- Carries the cam motor of a disc lifter across a chassis.
- Datum: x from the disc axis, y from the middle, z from the desk.
- Rests on two side plates: tops at z 144, outer faces at y ±74, M3 nuts at x −180 and −158, y ±66.5.
- Gearmotor stands on top, shaft down at (−165, 0): boss 7 across, two M3 at y ±8.5.
- The cam pulls down on the shaft with 3 N. Long arms multiply any give here by five at the jaws.
- Two slotted sensors reach down through it at (−192, 0) and (−180, −50): heads 12.3 × 6.4, rivet holes 3.2, 9.5 further forward.
- A return spring hooks on at y 0, z 151, from behind, at about x −203; pull 1.7 N.
- Two cable grommets for 12.7 holes, flanges 14.7, take leads to the rear above the spring.
- The feeder begins at x −143.
- 3,000 a year.

A flat 1 mm strip, 57 mm deep and 133 mm between its screws, would sag about 0.15 mm under the cam's 3 N. At the jaws that becomes nearly 0.8 mm. Folding up the rear edge 12 mm all but ends the bending there for no extra part. The shaft stands 38 mm ahead of this lip, though, so the sheet still twists: 57 N mm to each side, over 66.5 mm and with a torsion constant of 23 mm⁴, turns it 0.002 rad. That is about 0.08 mm at the shaft and 0.4 mm at the jaws, half the flat strip's sag. The jaws rise 13 mm and can spare it, so thicker sheet isn't needed.

The same lip does two more jobs. A 2 mm hole at z 153 takes the spring's hook, and an ear rising to z 177 holds both grommets side by side, 19 mm apart, so that their flanges don't touch.

Galvanised steel is cut by laser and folded once. All the motor's, sensors' and plates' holes lie in the one flat face and come from the same cut, so the cam sits true to the sensors that watch its work. The sensors' windows are 0.4 mm larger than their heads. The front edge stops at x −146, 3 mm short of the feeder.

CAD program (build123d, mm):

```python
"""Bridge."""

from functools import cache
from math import radians, tan
from build123d import *

LEAST_DRAFT = 0.6
SIDES = (1, -1)
DRIVE_HALF = 73
SHEET = 1.0
BEND_R = 1.0
PLATE_Y = DRIVE_HALF
PLATE_TOP_Z = 144
PLATE_OUT = PLATE_Y + SHEET
FLANGE_Y = 66.5
GROMMET_HOLE = 12.7
MOTOR_HOLES = 17
CAM_X = -165
UP_FLAG_X = -192
OPEN_FLAG_X = -180
OPEN_FLAG_Y = (32, 49.2)
RETURN_Z = 151
BRIDGE_X, BRIDGE_Z, BRIDGE_LIP_Z = (-203, -146), PLATE_TOP_Z + SHEET, 156
LOOM_Z, LOOM_Y, LOOM_EAR = 166, (0, 19), 11  # the top leads pass an ear of the lip
HOOK_HOLE = (RETURN_Z + 2, 2)  # height and diameter, for the return spring
BRIDGE_SCREWS = [(x, s * FLANGE_Y) for x in (-180, -158) for s in SIDES]
LIFT_BOSS = (7, 2.5)
SLOT_HEAD = (12.3, 6.4, 7.6)
SENSOR_SCREW_X = 9.5
RIVET_HOLE = 3.2


def slope(angle):
    return tan(radians(angle))


def post(at, root, tip, d, draft=LEAST_DRAFT, on=Plane.XY):
    """A round boss or core pin square to a plane: d across at its tip, growing toward its root."""
    place, length = Plane(on.from_local_coords((*at, tip)), on.x_dir, on.z_dir * (1 if root > tip else -1)), abs(root - tip)
    return Solid.make_cone(d / 2, d / 2 + length * slope(draft), length, place) if draft else Solid.make_cylinder(d / 2, length, place)


def drawn(sketch, z0, z1, draft=0.0):
    """A plan outline at z0, carried to z1 and narrowing on the way by draft."""
    with BuildPart() as part:
        with BuildSketch(Plane.XY.offset(z0) if z1 > z0 else Plane((0, 0, z0), (1, 0, 0), (0, 0, -1))):
            add(sketch if z1 > z0 else sketch.mirror(Plane.XZ))
        extrude(amount=abs(z1 - z0), taper=draft)
    return part.part


def outline(points, radius=0.0, both_sides=False):
    """A polygon with rounded corners; both_sides completes it about the x axis."""
    points = [*points, *((x, -y) for x, y in reversed(points) if y)] if both_sides else list(points)
    area = sum(a[0] * b[1] - a[1] * b[0] for a, b in zip(points, points[1:] + points[:1]))
    with BuildSketch() as sketch:
        Polygon(*(points if area > 0 else points[::-1]), align=None)
        if radius:
            fillet(sketch.vertices(), radius)
    return sketch.sketch


def facing(origin, z_dir, x_dir=None):
    return Plane(origin=origin, x_dir=x_dir, z_dir=z_dir).location


LIFT_SENSORS = [Location((*at, BRIDGE_Z)) for at in ((UP_FLAG_X, 0), (OPEN_FLAG_X, -OPEN_FLAG_Y[1] - 0.8))]
AT_SCREW = Location((SENSOR_SCREW_X, 0, 0))
BEND_OUT = BEND_R + SHEET


def folded(length, reach, thick=SHEET, radius=BEND_R):
    """A bend and its flange: it leaves a sheet that ends at z = 0 between y = -thick and 0, and turns toward -y. It runs along x."""
    outer = radius + thick
    with BuildPart() as flange:
        with BuildSketch(Plane.YZ):
            with Locations((-outer, 0)):
                Circle(outer)
                Circle(radius, mode=Mode.SUBTRACT)
                Rectangle(outer, outer, align=Align.MIN, mode=Mode.INTERSECT)
            with Locations((-reach, radius)):
                Rectangle(reach - outer, thick, align=Align.MIN)
        extrude(amount=length / 2, both=True)
    return flange.part


def slot_seat():
    """The window for a slot sensor's head and the hole for its rivet."""
    with BuildSketch() as seat:
        RectangleRounded(SLOT_HEAD[0] + 0.4, SLOT_HEAD[1] + 0.4, 0.3)
        with Locations(AT_SCREW):
            Circle(RIVET_HOLE / 2)
    return seat.sketch


def bridge_view(rear, front):
    """The bridge seen from above, between these two x."""
    with BuildSketch() as view:
        add(outline([(rear, PLATE_OUT), (front, PLATE_OUT)], both_sides=True))
        add([Location((0, 0, -BRIDGE_Z)) * place * slot_seat() for place in LIFT_SENSORS], mode=Mode.SUBTRACT)
        with Locations(*BRIDGE_SCREWS, *((CAM_X, s * MOTOR_HOLES / 2) for s in SIDES)):
            Circle(3.4 / 2, mode=Mode.SUBTRACT)
        with Locations((CAM_X, 0)):
            Circle(LIFT_BOSS[0] / 2 + 0.1, mode=Mode.SUBTRACT)
        with Locations((sum(BRIDGE_X) / 2, 44)):
            RectangleRounded(38, 26, 5, mode=Mode.SUBTRACT)
    return view.sketch


def loom_ear(root):
    """The ear of the bridge's lip seen from the front (y, z), from the height root up."""
    y0, y1, top = LOOM_Y[0] - LOOM_EAR, LOOM_Y[1] + LOOM_EAR, LOOM_Z + LOOM_EAR
    with BuildSketch() as ear:
        add(outline([(y0, root), (y1, root), (y1, top), (y0, top)]))
        fillet(ear.vertices().group_by(Axis.Y)[-1], 5)
        with Locations(*((y, LOOM_Z) for y in LOOM_Y)):
            Circle(GROMMET_HOLE / 2, mode=Mode.SUBTRACT)
    return ear.sketch


@cache
def make_bridge():
    rear = BRIDGE_X[0] + BEND_OUT
    with BuildPart() as bridge:
        add(drawn(bridge_view(rear, BRIDGE_X[1]), PLATE_TOP_Z, BRIDGE_Z))
        add(facing((rear, 0, PLATE_TOP_Z), (-1, 0, 0), (0, 1, 0)) * folded(2 * PLATE_OUT, BRIDGE_LIP_Z - PLATE_TOP_Z))
        with BuildSketch(Plane.YZ.offset(BRIDGE_X[0])):
            add(loom_ear(BRIDGE_LIP_Z))
        extrude(amount=SHEET)
        add(post((0, HOOK_HOLE[0]), BRIDGE_X[0], rear, HOOK_HOLE[1], 0, Plane.YZ), mode=Mode.SUBTRACT)
    return bridge.part


result = make_bridge()
```
